We project a line on the slab to show where the blade will cut. Design the holder for the line laser, a 25 mm round barrel about 100 mm long that weighs 180 g.

It mounts on the front of the blade guard's back plate, 4 mm stainless sheet, which can be reached from behind. Measured from the plate's front face, the blade's kerf lies between 24.5 and 27.9 mm, and the laser's axis must lie within that. The fitter has to aim the laser up or down in the plane of the blade, and turn it in the holder to bring the line parallel to the cut. Both settings must then hold against vibration and spray. One per saw, 60 a year.

Two adjustments and one fixed height: a small block can do it all. It is milled from 6061 aluminium, 30 mm long, 45 wide and 50 high. The 25 mm bore runs through its middle, which puts the laser's axis 25 mm from the plate, inside the kerf.

A single M6 screw comes through the plate from behind into the block's base. Slackened, it lets the whole block swing for aiming; tightened, it clamps the block's flat base to the sheet. An M8 set screw from the opposite side presses on the barrel, so the line can be turned and locked separately. The M6 screw grips only 4 mm of sheet and could shake loose, so it takes medium thread lock, fresh at each new aim; the set screw has a nylon patch.

There are 12.5 mm of metal above and below the bore, enough for both threads, and 10 mm at each side. Aluminium does not rust in the spray, but bare it corrodes where it touches the wet stainless sheet, so the block must be anodised before it is fitted. At 60 a year milling from bar needs no tooling.

CAD program (build123d, mm):

```python
"""Laser clamp. The origin is the block's middle, with the laser's axis along x; the guard's back plate lies against the face at z = -25."""

from build123d import *

LASER_D = 25
LASER_CLAMP = (30, 45, 50)
CENTRE = [(0, 0)]
TO_X = Rot(0, 90, 0)
LOW = (Align.CENTER, Align.CENTER, Align.MIN)
CUT = Mode.SUBTRACT


def rod(d, z0, z1, points=CENTRE, mode=Mode.ADD):
    """Rounds along z, added to or cut from the part that is being built."""
    with Locations(*[(x, y, z0) for x, y in points]):
        Cylinder(d / 2, z1 - z0, align=LOW, mode=mode)


with BuildPart() as clamp:
    Box(*LASER_CLAMP)
    with Locations(TO_X):
        Hole(LASER_D / 2)
    rod(8, 0, LASER_CLAMP[2] / 2, mode=CUT)
    rod(6, -LASER_CLAMP[2] / 2, 0, mode=CUT)

result = clamp.part
```
